Design the piece that takes the tether's pull on a 25 kg ROV. The tether's strain grip ends in a shackle with a 10 mm pin. A snatch can reach 700 N, straight aft or sideways.

Take the front foot screw, on the top face of the base plate, as the datum. The foot has two M5 screws from below, at 0 and 16 mm aft. A cross-member has its underside 192 mm up and takes two M5 screws from above, at 50 and 66 mm aft. The shackle pin's centre must be 58 mm aft and 130 mm up, level with the thrust. A clip for a 4 mm cable screws to the port face with one M3, 46 mm aft and 90 mm up. Cables on both sides leave 20 mm of width near the foot. It lives in sea water. Twenty a year.

Sideways pull governs, because it bends the post across its thin direction. Held at both ends, the post sees 700 × 130 × 62 / 192 = 29,400 N·mm at the eye.

I use 10 mm 5052-H32 plate. The eye is a disc of 36 mm with a 12 mm hole, which leaves 24 mm of metal: 29,400 / 400 mm³ = 73 MPa, against about 190 MPa yield. The hole gives the shackle pin 2 mm of play.

The whole outline is flat, so a laser cuts it in one pass. It stands straight at the foot, leans aft to reach the eye, and rises straight to the cross-member. Foot and head are both 28 mm long, with the screws 6 mm from their ends. Inner corners have 10 mm radii to keep stress down.

The M5 holes are drilled 17 mm into the plate's edges and tapped 14 mm, with 2.5 mm of wall on each side. Anodising follows.

The model, in FreeCAD:

```python
"""Tether post, drawn flat: x is aft, y up and z to port.

The brief's datum, the front foot screw on the base plate's top face, is at (166, 36, 5).
Names and notes below use the vehicle's axes, y aft and z up; the yoke is the brief's cross-member.
Only in POST_HOLES do AHEAD and AFT stand for the drawing's down and up.
"""

import FreeCAD as App
import Part
from FreeCAD import Vector

PLATE_T = 6
BASE_Z, DECK_Z = 30, 234  # undersides
BASE_TOP = BASE_Z + PLATE_T
POST_T, POST_FOOT_YS, POST_HEAD_YS, POST_HEEL, POST_SCREW_IN = 10, (160, 188), (210, 238), 25, 6  # the tether's post spans from base plate to yoke
TETHER_EYE_Y, TETHER_EYE_Z, TETHER_EYE_D, TETHER_EYE_R = 224, 166, 12, 18  # on the thrust line, it takes the shackle of the tether's grip
THIN_D, CABLE_GRIP = 4, 0.2  # clips and ties press so far into a cable's sheath
POST_CLIP_AT = (204, 126)
CLIP_SCREW_OUT = 6
PITCH = {2: 0.4, 2.5: 0.45, 3: 0.5, 4: 0.7, 5: 0.8, 10: 1.5}
UP, AFT, AHEAD = Vector(0, 0, 1), Vector(0, 1, 0), Vector(0, -1, 0)

POST_FOOT_SCREWS, POST_HEAD_SCREWS = [(front + POST_SCREW_IN, back - POST_SCREW_IN) for front, back in (POST_FOOT_YS, POST_HEAD_YS)]
YOKE_Z = DECK_Z - PLATE_T
POST_CLIP_SCREW = (POST_CLIP_AT[0] + (THIN_D - CABLE_GRIP) / 2 + CLIP_SCREW_OUT, POST_CLIP_AT[1])


def bore(spots, d, depth, thread):
    """Cutters for like holes: d is the thread's size, depth is drilled, thread is tapped.

    Each spot is the mouth of a hole and the direction out of the work.
    """
    cutters = []
    for mouth, out in spots:
        cutters.append(Part.makeCylinder(d / 2, thread, mouth, -out))
        if thread < depth:
            cutters.append(Part.makeCylinder((d - PITCH[d]) / 2, depth, mouth, -out))
    return cutters


POST_HOLES = [(Vector(y, z, POST_T / 2), out)
              for screws, z, out in ((POST_FOOT_SCREWS, BASE_TOP, AHEAD), (POST_HEAD_SCREWS, YOKE_Z, AFT))
              for y in screws]
POST_CLIP_HOLE = [(Vector(*POST_CLIP_SCREW, POST_T), UP)]


def post_flat():
    """Seen from port, as (y, z)."""
    (toe, heel), (front, back), ankle = POST_FOOT_YS, POST_HEAD_YS, BASE_TOP + POST_HEEL
    points = [(toe, BASE_TOP), (heel, BASE_TOP), (heel, ankle), (back, TETHER_EYE_Z), (back, YOKE_Z),
              (front, YOKE_Z), (front, TETHER_EYE_Z), (toe, ankle)]
    outline = Part.makePolygon([Vector(y, z, 0) for y, z in points + points[:1]])
    web = Part.Face(outline).extrude(Vector(0, 0, POST_T))

    eye = Vector(TETHER_EYE_Y, TETHER_EYE_Z, 0)
    boss = Part.makeCylinder(TETHER_EYE_R, POST_T, eye)
    boss.rotate(eye, UP, 90)  # keeps the seam inside the web
    flat = web.fuse(boss).removeSplitter()

    # upright edges between foot and head
    corners = [e for e in flat.Edges
               if abs(e.CenterOfMass.z - POST_T / 2) < 0.1
               and BASE_TOP + 0.1 < e.CenterOfMass.y < YOKE_Z - 0.1]
    flat = flat.makeFillet(10, corners)
    return flat.cut(Part.makeCylinder(TETHER_EYE_D / 2, POST_T, eye))


post = post_flat()
for cutter in bore(POST_HOLES, 5, 17, 14) + bore(POST_CLIP_HOLE, 3, POST_T, POST_T):
    post = post.cut(cutter)

result = post.removeSplitter()
Part.show(result)
```
